- Each leg of a bearing heater's transformer carries a coil. This part is the body on which that coil is wound, and it insulates it from the earthed iron. Two per heater, 800 a year.
- Leg: 70 × 70 mm with sharp corners. The finished coil slides on from above and is wedged, with 2 mm for the wedges on each side.
- Height: it stands on the core's bottom limb. A hinge plate begins 197 mm above.
- Winding: 136 turns of 5 × 1.25 mm enamelled copper strip in four layers, about 7 mm thick in all. Two 3 mm end flanges fit round the part's ends.
- The wrapped coil must stay within 49 mm of the leg's axis on every side.
- Electrical: 400 V, 50 Hz. Any conducting ring round the leg is a shorted turn.
- Heat: a cut-out opens at 130 °C. The part is impregnated with the coil.

A closed ring round the leg rules out metal, and 130 °C rules out many plastics. Glass-epoxy tube insulates, stays stiff while strip is wound on it, and takes varnish. Square tube of 78 mm with a 2 mm wall is not a usual stock size, so it is wound to order in long lengths on a 74 mm square mandrel. That mandrel is a tool to pay for once; after that each part only needs sawing.

Inside it is 74 mm square, which leaves the 2 mm for wedges round the leg. The wall is 2 mm, so the outside is 78 mm. With 7 mm of winding the coil reaches 46 mm from the axis and clears the cover.

The outer corners have a 6 mm radius, nearly five times the strip's thickness, so the copper is not folded over an edge. The inner radius is 4 mm, and the leg's sharp corner still clears it by 1.2 mm.

One layer is 136 / 4 = 34 turns, or 170 mm of bare strip. I allow 190 mm for it with its covering, plus two flanges of 3 mm. That makes 196 mm, 1 mm under the hinge plate.

The model, in CadQuery:

```python
"""Former tube."""

import cadquery as cq

POLE = 70
FORMER_GAP, FORMER_T, FORMER_R = 2, 2, 6
FORMER_W = POLE + 2 * FORMER_GAP + 2 * FORMER_T
COIL_H = 190
FLANGE_T = 3
FORMER_H = COIL_H + 2 * FLANGE_T
outside = FORMER_W
outside_r = FORMER_R
inside = FORMER_W - 2 * FORMER_T
inside_r = FORMER_R - FORMER_T
height = FORMER_H

bore = (
    cq.Workplane("XY")
    .rect(inside, inside)
    .extrude(height)
    .edges("|Z")
    .fillet(inside_r)
)

result = (
    cq.Workplane("XY")
    .rect(outside, outside)
    .extrude(height)
    .edges("|Z")
    .fillet(outside_r)
    .cut(bore)
)
```
